A suction cup hangs plumb on an M6 threaded stem of brass with a 2 mm bore, but the 5 mm thick arm that carries it slopes at 23 degrees. This part goes between arm and nut, one above and one below, so that the nut seats squarely. The stem passes through the middle of a 10 mm hole in a round eyelet of 19 mm outside diameter. The nuts are tightened to 1 N m, and a blocked lift can press 87 N along the stem. With four cups on a machine and ten machines a year, 80 are needed.

On a 23 degree slope a flat washer would bear on one edge and bend the stem. I make a wedge: a 14 mm round with one square face for the nut and one face at 23 degrees for the arm.

The stem's axis shifts 1.1 mm along the slope between the middle of the arm and its surface. At 14 mm the washer still laps the 10 mm hole by 1.5 mm there and stays inside the 19 mm eyelet. It is 4 mm thick on the axis, so the thin side keeps 1 mm and the thick side measures 7. The hole is 6.6 mm.

Tightening gives about 830 N. On a 23 degree face that pull drives each washer 324 N along the slope, the upper one down it and the lower one up, and friction of 0.15 holds only 115 N of that. So each washer slides the 0.3 mm of play until its hole bears on the stem; push it there before tightening, so that nothing settles later. The stem takes the remaining 210 N or so sideways. Even with the whole 6.7 mm from the arm's middle to the nut as lever, that bends its core with 140 MPa, and the pull adds 56; drawn brass yields at about 250. The two side loads are opposed and don't shift the cup. Against a shift of the whole stack, friction on the arm's two faces holds 230 N, while 87 N on the stem asks 34 N along the slope. Bright bar with one square and one mitred saw cut yields the shape directly; it is then drilled, tumbled and blackened.

The model, in FreeCAD:

```python
"""Bevel washer. The nut bears on z = 0; the other face falls toward +X as the arm does."""

import FreeCAD as App
import Part
from FreeCAD import Vector

CLEAR = {3: 3.4, 4: 4.5, 5: 5.5, 6: 6.6}
ARM_DROOP = 23
STEM_D = 6
BEVEL_D, BEVEL_THICK = 14, 4             # thickness on the axis
PY = Vector(0, 1, 0)

washer = Part.makeCylinder(BEVEL_D / 2, 2 * BEVEL_THICK)

# everything above the sloping face
above = Part.makeBox(2 * BEVEL_D, 2 * BEVEL_D, BEVEL_D, Vector(-BEVEL_D, -BEVEL_D, 0))
above.Placement = App.Placement(Vector(0, 0, BEVEL_THICK), App.Rotation(PY, ARM_DROOP))
washer = washer.cut(above)

bore = Part.makeCylinder(CLEAR[STEM_D] / 2, 2 * BEVEL_THICK)
washer = washer.cut(bore)

result = washer
Part.show(result)
```
